A flange motor of 7.6 N·m at 690 rpm, which runs both ways, has to drive a 112-tooth spur wheel of module 2 whose axis lies 130 mm from its own. Measured along the motor's axis from the gear case's rear face, the 24 mm motor shaft reaches from −27 to 23 mm with an 8 × 7 mm key from −20 to 20; a 6008 bearing (bore 40 mm) stands at 14 to 29 with a 62 mm opening behind it, the wheel at 100 to 122, and a 6204 bearing (bore 20 mm) at 142 to 156. The piece that links them runs in oil mist, and 20 are needed a year.

The wheel is far beyond the end of the motor's shaft, so the pinion is a shaft of its own, carried in both bearings, with a socket for the motor. The centre distance gives 130 − 112 = 18 teeth, just above the 17 below which 20° teeth are undercut.

It is turned from 42CrMo4, and the teeth are hobbed and induction-hardened. They are 26 mm long, 2 mm more than the wheel at each end. The tooth force is 7,600 / 18 = 422 N. The necks beside them are 28 mm, below the 31 mm root, so the hob runs clear.

The socket is 24.02 mm and ends at 27 mm, 4 mm beyond the motor's shaft. A 32 mm recess at its end takes the chips of the keyway broach. Under the rear bearing at least 4 mm of wall remain. Behind that seat the outside drops to 39 mm, so the bearing slides on easily up to a 46 mm collar.

CAD program (CadQuery, mm):

```python
"""Motor pinion."""

import math
import cadquery as cq

MOTOR_SHAFT_D = 24
FAST_MODULE = 2
FAST_PINION = 18
FAST_AT = 100
FAST_W = 22
FAST_TEETH = (FAST_AT - 2, FAST_AT + FAST_W + 2)
MOTOR_KEY = (8, 7, 40)
PINION_COLLAR_D = 46
PINION_NECK_D = 28
BACKLASH = 0.2
BALL = {"6008": (40, 68, 15), "6204": (20, 47, 14)}  # sealed on the gears' side and greased, as they run above the oil
REAR_SEAT = 14
FRONT_SEAT = 142
PINION_COLLAR = REAR_SEAT + 24
PINION_SOCKET = (-20, 22, 27)  # mouth, end of the keyway, floor
CHAMFER = 1
BALL_GRIP = 0.01


def shaft(start, steps, edge=CHAMFER):
    """From start through steps (diameter, end), chamfered at both ends."""
    first, (last, end) = steps[0][0], steps[-1]
    profile = [(0, start), (first / 2 - edge, start), (first / 2, start + edge)]
    for (d, z), (next_d, _) in zip(steps, steps[1:]):
        profile += [(d / 2, z), (next_d / 2, z)]
    profile += [(last / 2, end - edge), (last / 2 - edge, end), (0, end)]
    return cq.Workplane("XZ").polyline(profile).close().revolve(360, (0, 0, 0), (0, 1, 0))


def key_depth(key):
    return {7: 4, 8: 5, 10: 6, 14: 9, 18: 11}[key[1]]


def keyway_top(d, key):
    return d / 2 - key_depth(key) + key[1] + 0.3


def keyway(d, key, z0, z1):
    """The DIN 6885 way on a bore's +x side."""
    return cq.Workplane("XY", origin=(0, 0, z0)).box(keyway_top(d, key), key[0], z1 - z0, centered=(False, True, False))


def teeth(module, count, z0, z1):
    """A 20 degree involute spur gear with a tooth on +x."""
    pitch = module * count / 2
    base, root, tip = pitch * math.cos(math.radians(20)), pitch - 1.25 * module, pitch + module
    middle = (base + tip) / 2

    def unrolled(r):
        pressure = math.acos(min(base / r, 1))
        return math.tan(pressure) - pressure

    def flank(r, k, side):
        angle = 2 * math.pi * k / count + side * (math.pi / 2 / count - BACKLASH / 4 / pitch + unrolled(pitch) - unrolled(r))
        return r * math.cos(angle), r * math.sin(angle)

    gear = cq.Workplane("XY", origin=(0, 0, z0)).moveTo(*flank(root, 0, -1))
    for k in range(count):
        gear = (
            gear.lineTo(*flank(base, k, -1))
            .threePointArc(flank(middle, k, -1), flank(tip, k, -1))
            .lineTo(*flank(tip, k, 1))
            .threePointArc(flank(middle, k, 1), flank(base, k, 1))
            .lineTo(*flank(root, k, 1))
        )
        if k < count - 1:
            gear = gear.lineTo(*flank(root, k + 1, -1))
    return gear.close().extrude(z1 - z0)


def bore(d, z0, z1):
    return cq.Workplane("XY", origin=(0, 0, z0)).circle(d / 2).extrude(z1 - z0)


rear, front = BALL["6008"], BALL["6204"]
mouth, run_out, floor = PINION_SOCKET

pinion = shaft(mouth, [
    (rear[0] - 1, REAR_SEAT),
    (rear[0] + BALL_GRIP, REAR_SEAT + rear[2]),
    (PINION_COLLAR_D, PINION_COLLAR),
    (PINION_NECK_D, FRONT_SEAT),
    (front[0] + BALL_GRIP, FRONT_SEAT + front[2]),
])
pinion = (
    pinion.union(teeth(FAST_MODULE, FAST_PINION, *FAST_TEETH))
    .cut(bore(MOTOR_SHAFT_D + 0.02, mouth, floor))
    .cut(bore(MOTOR_SHAFT_D + MOTOR_KEY[0], run_out, floor))  # takes the broach's chips
    .cut(keyway(MOTOR_SHAFT_D, MOTOR_KEY, mouth, run_out))
)

result = pinion
```
